We need a small joining piece for a pupil-built robot on an 8 mm grid. It fixes itself to the side of a beam and offers new holes at right angles.

Datum: the piece's centre, x along it.
- The beam's face is at y = 4.1. It has two round holes along y at x = ±8, each 4.9 in diameter. Their mouths are 6.2 across and 0.8 deep on both faces, and the beam is 7.8 thick.
- The piece offers holes of the same form: two along z at x = ±8, and one along y at the centre.
- Other pieces sit one 8 mm module away on all sides.

It goes on and comes off by hand, at about 20 N for each hole it holds in, hundreds of times. Across those holes it carries up to 40 N. No loose bits, please. 900,000 a year.

The piece has to snap into two holes again and again without a loose pin to lose, so I mould the pins and the body as one in PA6, which bends without cracking.

The body is a slot shape, 7.8 wide and 7.8 high, with its end centres 16 apart. Both pins stand on one side at x = ±8. Each is a 4.8 tube with a 3.2 bore, split 1.2 wide for 4.5 from its tip. The split lets the 5.3 lip close through the 4.9 hole and open behind the far ledge. The lip is ramped both ways, so a pull releases it. Ribs of 5.0 diameter take up the play.

A 6 mm collar at each root stands in the beam's mouth and stiffens the pin there. It has 0.2 of play in the mouth and the pin only 0.1 in its hole, so the pin itself takes the side load: 40 N over two pins is 20 N on 10 mm² of tube, or 2 MPa in shear. Bending counts for more, as the load comes in at the piece's middle, 4.9 from the ledge where the beam's hole grips the pin: 20 N × 4.9 mm is 98 N·mm, which on the tube's section modulus of 8.7 mm³ makes 11 MPa. Moist PA6 yields at about 40 MPa, so the pin bears it. Behind the collar the material is closed, so the pin's bore doesn't break into the hole along z.

Pockets above and below the centre hole leave a 7.2 tube there in place of a thick lump that would sink.

The part in FreeCAD (millimetres):

```python
"""Side connector."""

import math
import FreeCAD as App
import Part
from FreeCAD import Vector

M = 8
PLAY = 0.1  # each face stands this far inside its module
BEAM_H = 7.8
HOLE_D, MOUTH_D, MOUTH_H = 4.9, 6.2, 0.8
TUBE_D = 7.2
CORE_W = 5
SADDLE_L, SADDLE_Z = 7.6, 2  # the core-outs over a cross tube
DRAFT = 0.5
PIN_D, PIN_BORE, PIN_L = 4.8, 3.2, M - PLAY
LIP_D, LIP_L, LEAD_IN, LET_GO = 5.3, 0.75, 0.45, 0.2
COLLAR_D, COLLAR_L = 6, 0.7
RIB_D, RIB_W, RIB_L = 5, 0.8, 4.6  # friction ribs
SPLIT_W, SPLIT_L = 1.2, 4.5


def lean(depth):
    """How far a drafted wall leans over that depth."""
    return depth * math.tan(math.radians(DRAFT))


O, X, Y, Z = Vector(0, 0, 0), Vector(1, 0, 0), Vector(0, 1, 0), Vector(0, 0, 1)


def polygon(points):
    """A flat face with these corners."""
    corners = [Vector(*p) for p in points]
    return Part.Face(Part.makePolygon(corners + corners[:1]))


def pin_hole():
    """Through a beam, with a mouth on each face."""
    ledge = BEAM_H / 2 - MOUTH_H
    half = [(0, BEAM_H / 2 + PLAY), (MOUTH_D / 2 + 2 * lean(MOUTH_H), BEAM_H / 2 + PLAY), (MOUTH_D / 2, ledge), (HOLE_D / 2 + lean(ledge), ledge)]
    outline = [*half, (HOLE_D / 2, 0), *[(r, -z) for r, z in reversed(half)]]
    return polygon([(r, 0, z) for r, z in outline]).revolve(O, Z, 360)


def saddle():
    """The pockets above and below a cross tube that lies along Y."""
    width = CORE_W - 0.4
    upper = Part.makeBox(SADDLE_L, width, 2, Vector(-SADDLE_L / 2, -width / 2, SADDLE_Z))
    lower = Part.makeBox(SADDLE_L, width, 2, Vector(-SADDLE_L / 2, -width / 2, -SADDLE_Z - 2))
    tube = Part.makeCylinder(TUBE_D / 2, M, Vector(0, -M / 2, 0), Y)
    return [upper.cut(tube), lower.cut(tube)]


def stem():
    """One end of a friction pin, along X from the middle of its collar. Its lips are ramped both ways: it is meant to pull out, at about 20 N."""
    tip = PIN_L
    root = [(COLLAR_L, PIN_D / 2), (COLLAR_L, COLLAR_D / 2), (0, COLLAR_D / 2)]
    lips = [(tip, PIN_D / 2 - PLAY), (tip - LEAD_IN, LIP_D / 2), (tip - LIP_L + LET_GO, LIP_D / 2), (tip - LIP_L, PIN_D / 2)]
    outline = [(0, PIN_BORE / 2 - lean(tip)), (tip, PIN_BORE / 2), *lips, *root]
    pin = polygon([(x, r, 0) for x, r in outline]).revolve(O, X, 360)

    start = Vector(M / 2 - RIB_L / 2, 0, 0)
    ribs = Part.makeCylinder(RIB_D / 2, RIB_L, start, X)
    ribs = ribs.cut(Part.makeCylinder(PIN_D / 2 - 0.3, RIB_L, start, X))
    ribs = ribs.common(Part.makeBox(RIB_L, 2 * RIB_D, RIB_W, start - Vector(0, RIB_D, RIB_W / 2)))

    split = Part.makeBox(2 * SPLIT_L, SPLIT_W, M, Vector(tip - SPLIT_L, -SPLIT_W / 2, -M / 2))
    return pin.fuse(ribs.Solids).removeSplitter().cut(split)


def beam():
    """A bar with round ends, drafted both ways from its middle."""
    h = BEAM_H / 2
    top = h - lean(h)
    section = [(-M, -top, -h), (-M, top, -h), (-M, h, 0), (-M, top, h), (-M, -top, h), (-M, -h, 0)]
    middle = polygon(section).extrude(Vector(2 * M, 0, 0))
    half = [(M, 0, -h), (M, -top, -h), (M, -h, 0), (M, -top, h), (M, 0, h)]
    end = polygon(half).revolve(Vector(M, 0, 0), Z, 180)
    return middle.fuse([end, end.rotated(O, Z, 180)]).removeSplitter()


def make_connector(sides=(-1, 1)):
    """Holes along Z at its ends, one along Y between them, and two pins along Y on each of those sides."""
    pin = stem().fuse(Part.makeCylinder(COLLAR_D / 2, 1.4, Vector(-1.4, 0, 0), X)).removeSplitter()
    pins = [pin.rotated(O, Z, 90 * side).translated(Vector(x, side * M / 2, 0))
            for x in (-M, M) for side in sides]
    part = beam().fuse(pins).removeSplitter()

    hole = pin_hole()
    holes = [hole.translated(Vector(x, 0, 0)) for x in (-M, M)]
    holes.append(hole.rotated(O, X, 90))
    for tool in holes + saddle():
        part = part.cut(tool)
    return part.removeSplitter()


result = make_connector((1,))
Part.show(result)
```
